- Job: head of a 700 bar cylinder in a busbar bender; passes the ram's thrust to two pairs of tension straps.
- Datum: rear face, on the ram's axis.
- Barrel: M65 x 1.5, thread from 5 to 36 mm deep; its 75 mm shoulder seats 1 mm deep. It must not unscrew.
- Straps: 35 x 12 mm, inner faces 20.4 mm apart, centred 97.5 mm above and below the axis. Two 12 mm bolt shanks per pair, 13 and 39 mm from the datum.
- Ram: 31.9 mm rod in a bush 36 mm outside and 10 long; wiper case 40 x 4 mm at the front. A 42.5 mm collar stops against the yoke at 43 mm.
- Return spring: 52 mm outside, also seated at 43 mm. The air round it must escape.
- The bending die comes back to 62 mm.
- Load: 166 kN on the axis, up to 87 kN to one strap pair, repeated.
- Dusty sites; 3,000 a year.

The thrust enters at a central thread and leaves 97.5 mm to either side, so this is a short beam with a hole in its middle. I make it a 94 mm ring with two tapering arms, 58 mm deep along the thrust. Cut from a block, over half the steel would be chips; at 3,000 a year a drop forging in 42CrMo4 pays. It is tempered to 36 HRC before machining, then painted. Sides running straight through all 58 mm would stick in the forging dies, so ring and arms have 5° of draft each way from mid-depth, added outward: 2.5 mm more a side at the parting line, where the ring is 99 mm across.

The arms blend into the ring at R12 to ease the stress there: an estimated 800 MPa, to be tested. The draft tightens this blend to R9.5 at mid-depth, where the bending is least. Their ends are milled to 20.4 mm tongues that fill the gap between the straps.

The front wall is 15 mm thick behind the collar's stop, but only 11 mm inside 40 mm diameter, where the wiper's seat is cut into it. An empty full-pressure stroke presses 166 kN on the ring between 36.6 and 42.5 mm, about 450 MPa. A 53.5 mm pocket centres the spring, and a 2 mm vent beside it lets the air out. A radial M6 hole takes a set screw that locks the barrel; its inner edge is the part's weak spot.

The part in CadQuery (millimetres):

```python
"""Yoke."""

from math import sqrt
import cadquery as cq

OPENING = 160
STRAP_H = 35
STRAP_OFF = (OPENING + STRAP_H) / 2
TONGUE = 20.4
BOLT_YS = (13, 39)
BOLT_HOLE = 12.1
YOKE_L, RING_D, YOKE_EDGE = 58, 94, 2
DRAFT = 0.0875  # tan 5 degrees, each way from mid-depth
TIP, TIP_W, TIP_CROWN, TIP_R = STRAP_OFF + STRAP_H / 2 + 0.5, 24, 2, 3
ARM_ROOT, ARM_BLEND, SHOULDER = 22.5, 12, OPENING / 2 - 0.3
SEAT_D, SEAT_DEPTH, LOCK_Y = 76, 1, 12
FLOOR_Y, RELIEF_D, RELIEF_W, POCKET_D, POCKET_Y, VENT_D, VENT_R = 40, 65.4, 4, 53.5, 43, 2, 29
BUSH_D = 36
WIPER_D = 40
WIPER_T = 4
BARREL_THREAD = 65
NECK_L = 4
THREAD_Y = SEAT_DEPTH + NECK_L


def section(*points):
    """Half section of a round piece, from (diameter, z) corners."""
    return cq.Workplane("XZ").polyline([(d / 2, z) for d, z in points]).close()


def yoke_blank():
    """A ring with two tapered arms, drafted for forging, before their tongues are milled."""
    root = sqrt((RING_D / 2) ** 2 - ARM_ROOT**2)
    side = [(ARM_ROOT, root), (TIP_W / 2, SHOULDER + 12), (TIP_W / 2, TIP - TIP_CROWN)]
    arm = (
        cq.Workplane("XY")
        .polyline([(-x, y) for x, y in side[::-1]] + [(0, 0)] + side)
        .threePointArc((0, TIP), (-TIP_W / 2, TIP - TIP_CROWN))
        .close()
        .extrude(YOKE_L)
    )
    blank = cq.Workplane("XY").circle(RING_D / 2).extrude(YOKE_L).union(arm).union(arm.mirror("XZ"))
    for (_, y), radius in zip(side, (ARM_BLEND, ARM_BLEND, TIP_R)):
        blank = blank.edges("|Z").filter(lambda e: abs(abs(e.Center().y) - y) < 0.01).fillet(radius)
    # The sides widen from each face to the parting line
    outline = blank.faces("<Z").wires().val()
    parting = outline.offset2D(DRAFT * YOKE_L / 2)[0]
    levels = [outline, parting.translate(cq.Vector(0, 0, YOKE_L / 2)), outline.translate(cq.Vector(0, 0, YOKE_L))]
    return cq.Workplane(obj=cq.Solid.makeLoft(levels, True))


yoke = yoke_blank().faces("|Z").edges().fillet(YOKE_EDGE)
yoke = yoke.cut(cq.Workplane("XY").rarray(TONGUE + 10, 2 * SHOULDER + 40, 2, 2).rect(10, 40).extrude(YOKE_L))
yoke = yoke.cut(cq.Workplane("XY").circle(SEAT_D / 2).extrude(SEAT_DEPTH))
# The barrel's thread between its reliefs, the spring's pocket, the seats of bush and wiper, and the vent
yoke = yoke.cut(
    section((0, 0), (RELIEF_D, 0), (RELIEF_D, THREAD_Y), (BARREL_THREAD, THREAD_Y), (BARREL_THREAD, FLOOR_Y - RELIEF_W), (RELIEF_D, FLOOR_Y - RELIEF_W),
            (RELIEF_D, FLOOR_Y), (POCKET_D, FLOOR_Y), (POCKET_D, POCKET_Y), (BUSH_D + 0.6, POCKET_Y), (BUSH_D, POCKET_Y + 0.5), (BUSH_D, YOKE_L - WIPER_T),
            (WIPER_D, YOKE_L - WIPER_T), (WIPER_D, YOKE_L), (0, YOKE_L))
    .revolve(360, (0, 0), (0, 1))
)
yoke = yoke.cut(cq.Workplane("XY").center(0, VENT_R).circle(VENT_D / 2).extrude(YOKE_L))
yoke = yoke.cut(
    cq.Workplane("YZ")
    .pushPoints([(way * STRAP_OFF, y) for way in (1, -1) for y in BOLT_YS])
    .circle(BOLT_HOLE / 2)
    .extrude(RING_D / 2, both=True)
)
yoke = yoke.cut(cq.Workplane("YZ").center(0, LOCK_Y).circle(3).extrude(RING_D))

result = yoke
```
